This piece steadies a 16 mm tube, a drone's contact arm, just above its clamp and carries the force sensor's amplifier. Datum: the clamp's top face, on the tube's axis.

Four M3 screws come up through the clamp at ±8 mm (up and down) and ±10.5 mm (sideways), and reach 6 mm past the face. Bending at the root is 2.1 N m.

The amplifier board, 36 × 22 × 1.6 mm, lies lengthwise on the upper side, from 16 mm below the face to 20 mm above it. It has two 2.4 mm holes, 15 mm apart and 7 mm from its lower end, and must not be bent when fixed. The clamp beside it reaches 13 mm from the axis. The board's four thin leads need to be tied down 26 mm below the face. Propellers pass on both sides, so stay within 20 mm sideways. Ten a year.

Tube guide and board mount in one piece make an awkward shape, and ten a year suits sintered PA12, printed with the bore upright.

The guide is a 23 mm sleeve, 26 mm tall, with a 16.2 mm bore. Its flange is 35 mm across and 7 mm thick. It holds the four screws in heat-set M3 inserts, with at least 2 mm of nylon outside each, and reaches 17.5 mm sideways.

The board lies on one flat bed from end to end, so neither its screws nor a tie over its free end can bend it. The bed's face is 18.5 mm from the axis. Where it runs down past the clamp it is 5 mm thick, which leaves 0.5 mm of air. Two 1.7 mm pilots take 2.2 mm thread-forming screws.

Below the board the bed continues as a tail 8 mm wide. Notches 1.5 mm deep on both edges keep the leads' tie in place.

The part in build123d (millimetres):

```python
"""Root socket. The amplifier board lies on one flat bed from end to end, so that neither its screws nor its tie can bend it."""

from build123d import *

UP = (Align.CENTER, Align.CENTER, Align.MIN)
DOWN = (Align.CENTER, Align.CENTER, Align.MAX)
OVER = Rot(180, 0, 0)
SIDES = (-1, 1)
CORNERS = ((1, 1), (-1, 1), (-1, -1), (1, -1))
M3_CLEAR = 3.2
INSERT_M3_D = 4
INSERT_DEPTH = 5.5
PILOT_22 = 1.7
YOKE_L = 44
ROOT_BOLTS = [(a * 8, b * 10.5) for a, b in CORNERS]
TUBE_D = 16
TUBE_PLAY = 0.2
SHOE_SIZE = (26, 32, 17)
SOCKET_Z = YOKE_L + SHOE_SIZE[2]
SOCKET_D, SOCKET_H, SOCKET_FLANGE_D, SOCKET_FLANGE_T = 23, 26, 35, 7
AMP_SIZE, AMP_X, AMP_Z, AMP_HOLES = (36, 22), 18.5, 63, ((-11, -7.5), (-11, 7.5))
AMP_BED_T = 5
AMP_TAIL, AMP_TAIL_NOTCH, AMP_TIE_Z = (14, 8), (3, 1.5), 35  # the bed's tail, on which the amplifier's leads are tied


def turned(profile):
    """A solid of revolution about z from (radius, z) corners."""
    with BuildPart() as piece:
        with BuildSketch(Plane.XZ):
            with BuildLine():
                Polyline(*profile, close=True)
            make_face()
        revolve(axis=Axis.Z)
    return piece.part


def insert_hole(d, depth=INSERT_DEPTH):
    """The room for a heat-set insert, down from z = 0, with a lead-in."""
    return turned([(0, 0), (d / 2 + 0.3, 0), (d / 2, -0.3), (d / 2, -depth), (0, -depth)])


TUBE_BORE = TUBE_D + TUBE_PLAY

seat_hole, (length, width), middle = insert_hole(INSERT_M3_D, INSERT_DEPTH - 1), AMP_SIZE, AMP_Z - SOCKET_Z
with BuildPart() as socket:
    Cylinder(SOCKET_FLANGE_D / 2, SOCKET_FLANGE_T, align=UP)
    Cylinder(SOCKET_D / 2, SOCKET_H, align=UP)
    fillet(socket.edges().filter_by(GeomType.CIRCLE).group_by(Axis.Z)[1], 1.2)
    Box(AMP_X, width, middle + length / 2, align=(Align.MIN, Align.CENTER, Align.MIN))
    with BuildSketch(Plane.YZ.offset(AMP_X)):  # the bed runs on beside the clamp
        with Locations((0, middle - length / 2)):
            Rectangle(width, length / 2 - middle, align=(Align.CENTER, Align.MIN))
            RectangleRounded(AMP_TAIL[1], 2 * AMP_TAIL[0], 1)
        with Locations(*[(s * AMP_TAIL[1] / 2, AMP_TIE_Z - SOCKET_Z) for s in SIDES]):
            Rectangle(2 * AMP_TAIL_NOTCH[1], AMP_TAIL_NOTCH[0], mode=Mode.SUBTRACT)
        with Locations(*[(y, middle + along) for along, y in AMP_HOLES]):
            Circle(PILOT_22 / 2, mode=Mode.SUBTRACT)
    extrude(amount=-AMP_BED_T)
    Hole(TUBE_BORE / 2)
    chamfer(socket.edges().filter_by(GeomType.CIRCLE).group_by(Axis.Z)[-1], 0.8)
    with Locations(*[Pos(place) * OVER for place in ROOT_BOLTS]):
        add(seat_hole, mode=Mode.SUBTRACT)
        Cylinder(M3_CLEAR / 2, SOCKET_FLANGE_T, align=DOWN, mode=Mode.SUBTRACT)

result = socket.part
```
